Fibre and hoses for a robot's laser head rise from the floor behind the arm and must pass over its elbow without touching it. This part holds them up. Datum: the middle of a foot plate's underside; forward is toward the head.

- The foot plate, 44 × 96 × 3 mm, is screwed to the elbow. The part is fixed in it for good, in an opening cut to suit.
- A key must reach a screw straight from above, 7 mm in front of the datum, through a Ø6 hole.
- Three 8 mm hoses lie side by side at 8.4 mm pitch, with a 10 mm fibre on top. They are tied down 53 and 161 mm in front of the datum, 236 mm up.
- The bundle pulls with up to 20 N in any direction as the arm moves.
- No sharp edges near the hoses.
- 400 a year; the deburring tumbler takes 300 mm.

A flat bar bent once gives an upright and a level arm to tie to. It is 304 stainless, 20 × 6 mm and wider at the foot, laser-cut, bent at 6 mm inner radius and tumbled, so its edges are smooth without paint. It is then welded into the foot.

The upright stands about 16 mm in front of the datum, and the arm leads forward from it. The way down to the screw therefore stays open, and 3 mm are left for the weld between the upright and the screw's hole. The arm is 164 mm long and ends 16 mm past the front tie.

At 20 mm wide, the bar has the centres of the outer hoses, 8.4 mm from the middle, still over it.

The worst pull is at the front tie, 145 mm ahead of the weld and 227 mm above it, and square to the line between them: 20 N × 269 mm. On a plain bar of 20 × 4 mm, with a section of 20 × 4² / 6 = 53 mm³, that gives 101 MPa at the weld. The pull can reverse as the arm moves, which makes a swing of 202 MPa; a fillet weld bears about 70 MPa for two million cycles, so that one would crack after some 80,000 full swings. The bar is therefore 6 mm thick, and its upright widens to 50 mm at the foot: 50 × 6² / 6 = 300 mm³ brings the swing down to 36 MPa. From 40 mm up, the upright is 20 mm wide and swings by about 80 MPa, but there is no weld there, and plain bar bears well over 100 MPa.

The foot carries the same moment from the weld back to its pad on the elbow; at 3 mm thick, even its whole width gives only 96 × 3² / 6 = 144 mm³ and a swing of 75 MPa. Its designer is therefore asked to make it 6 mm thick, which makes 36 MPa over the upright's 50 mm, with an opening of 50.4 × 6.4 mm centred 16 mm in front of the datum, and to hold it by M6 screws 16 mm long.

The tie gives way by less than 3 mm, which hoses tolerate. Bent, the piece measures 236 × 164 × 50 mm and fits the tumbler.

The part in CadQuery (millimetres):

```python
"""Hose rod, drawn lying on its back: x runs up the upright, and z forward along the arm.

The origin is the middle of the upright's rear face at its lower end, 13 mm in front of the datum.
"""

import cadquery as cq

MAST_T = 6
MAST_H = 236
MAST_REACH = 164
MAST_BEND = 6
MAST_W = 20
MAST_ROOT_W = 50  # the upright's width at the weld
MAST_FLARE = (10, 40)  # between these heights it narrows to MAST_W
MAST_FLARE_R = 20  # rounds the corners where the flare meets the bar

rod = (
    cq.Workplane("XZ")
    .polyline([
        (0, 0),
        (MAST_H, 0),
        (MAST_H, MAST_REACH),
        (MAST_H - MAST_T, MAST_REACH),
        (MAST_H - MAST_T, MAST_T),
        (0, MAST_T),
    ])
    .close()
    .extrude(MAST_W / 2, both=True)
    .edges(cq.selectors.NearestToPointSelector((MAST_H - MAST_T, 0, MAST_T)))
    .fillet(MAST_BEND)
    .edges(cq.selectors.NearestToPointSelector((MAST_H, 0, 0)))
    .fillet(MAST_BEND + MAST_T)
)

side = [(0, MAST_ROOT_W / 2), (MAST_FLARE[0], MAST_ROOT_W / 2), (MAST_FLARE[1], MAST_W / 2)]
flare = cq.Workplane("XY").polyline([(x, -y) for x, y in side] + side[::-1]).close().extrude(MAST_T)

result = (
    rod.union(flare)
    .edges("|Z")
    .filter(lambda edge: abs(edge.Center().x - MAST_FLARE[1]) < 0.01)
    .fillet(MAST_FLARE_R)
)
```
